Job: the fixed half of a hinge between a robot's arm and the fork that holds it. Each hinge has two pins, one from each side.

From the arm's middle plane outward:
- 0 to 17 mm: cables, keep out.
- Up to 73 mm: the arm's eye, cast aluminium, bored 70 mm. It may be warmed to 70 °C.
- From 82 mm: the fork's lug, with a plain 90 mm bore, through which the pin goes in.
- 86 to 96 mm: lip seal for a 70 mm shaft.
- 102 to 125 mm: spherical roller bearing, 50 mm bore, whose inner ring is 60 mm across at its face. Its cage needs room.
- Beyond 129 mm: the cap.

The pin carries up to 36 kN across its axis, in changing directions, while the fork swings to and fro. It must not creep in the eye, and a fitter must be able to pull it. 1,200 a year.

With cables in the middle, nothing can reach the pin's inner end, so it holds by fit alone. The shank is 70.1 mm, 0.1 over the eye, and 54 mm long, which ends 2 mm short of the cables. Cooled in liquid nitrogen, it slides into the warmed eye by hand.

A 78 mm collar stops against the arm's face and still passes the lug's 90 mm bore. Next comes a 70 mm land for the seal. It ends at 100 mm, and a 60 mm shoulder, 2 mm long, meets the bearing's inner ring and leaves the cage free. The bearing's seat is 50.02 mm.

The pin is turned from quenched and tempered 42CrMo4 and ground. It bends most at the arm's face: 36 kN x 40.5 mm / 33,700 mm³ = 43 MPa. An M16 thread in the outer end takes a puller.

The part in build123d (millimetres):

```python
"""Pivot pin."""

from types import SimpleNamespace as Sizes
from build123d import *

BEARING_FIT = 0.02
PITCH = {3: 0.5, 4: 0.7, 5: 0.8, 6: 1, 8: 1.25, 10: 1.5, 12: 1.75, 14: 2, 16: 2}
CORE = {3: 2.5, 4: 3.3, 5: 4.2, 6: 5, 8: 6.8, 10: 8.5, 12: 10.2, 14: 12, 16: 14}
RUN_OUT = 2                                    # pitches drilled beyond a thread
POINT = 0.3                                    # a 118 degree drill's point, in diameters
PIVOT_BEARING = Sizes(bore=50, od=90, b=23, land=60, race=82, roller=(10, 8.5), rollers=18, angle=9)     # spherical roller bearing 22210 E: it follows its lug, and does not wedge the fork apart
SEAL_70 = Sizes(d=70, od=90, w=10)
THREAD = Sizes(panel=14, waist_case=31, waist_motor=18, shoulder_case=25, shoulder_motor=18, carrier=31, buffer=22, cover=15, cap=20, stub=24, triangle=18, wrist_case=14, wrist_motor=18, pad=12, flange=18, clip=12, bracket=18, puller=24, journal=22)
ARM_HALF = 70
LUG_IN = 82
LUG_BEARING = 102
PIVOT_D, PIVOT_IN, PIVOT_COLLAR, PIVOT_STEP = SEAL_70.d, 19, 78, LUG_BEARING - 2      # the seal's land ends short of the bearing's cage
PIVOT_FIT, PULLER = 0.1, 16                    # a pin from liquid nitrogen slides by hand into an eye at 70 degrees C; it is drawn by the thread in its end


def half_section(profile):
    """(diameter, z) corners, with a chamfer as a third number, as (radius, z) points."""
    spots, points = [Vector(p[0] / 2, p[1]) for p in profile], []
    for i, p in enumerate(profile):
        ends = (spots[i - 1], spots[(i + 1) % len(spots)])
        points += [spots[i] + (end - spots[i]).normalized() * p[2] for end in ends] if len(p) == 3 else [spots[i]]
    return [(p.X, p.Y) for p in points]


def turned(*profile):
    """A round body about Z from the corners of its half section."""
    with BuildPart() as body:
        with BuildSketch(Plane.XZ):
            Polygon(*half_section(profile), align=None)
        revolve(axis=Axis.Z)
    return body.part


def tapped(m, depth, point=POINT):
    """The room of a blind tapped hole below z = 0."""
    floor = depth + RUN_OUT * PITCH[m]
    return turned((0, 0), (m, 0), (m, -depth), (CORE[m], -depth), (CORE[m], -floor), (0, -floor - point * CORE[m]))


def cut(room, frame, spots=((0, 0),)):
    """Takes a room out of the piece that is being built, at each spot of a frame."""
    add([frame * Pos(*spot) * room for spot in spots], mode=Mode.SUBTRACT)


ARM_BOSS = ARM_HALF + 3
LUG_RING_END = LUG_BEARING + PIVOT_BEARING.b
PIVOT_PIN = [(0, PIVOT_IN), (PIVOT_D + PIVOT_FIT, PIVOT_IN, 1), (PIVOT_D + PIVOT_FIT, ARM_BOSS), (PIVOT_COLLAR, ARM_BOSS, 0.4), (PIVOT_COLLAR, LUG_IN - 3, 0.4), (PIVOT_D, LUG_IN - 3), (PIVOT_D, PIVOT_STEP, 1.2),
             (PIVOT_BEARING.land, PIVOT_STEP), (PIVOT_BEARING.land, LUG_BEARING), (PIVOT_BEARING.bore + BEARING_FIT, LUG_BEARING), (PIVOT_BEARING.bore + BEARING_FIT, LUG_RING_END, 1), (0, LUG_RING_END)]

with BuildPart() as pin:
    add(turned(*PIVOT_PIN))
    cut(tapped(PULLER, THREAD.puller), Pos(0, 0, LUG_RING_END))

result = pin.part
```
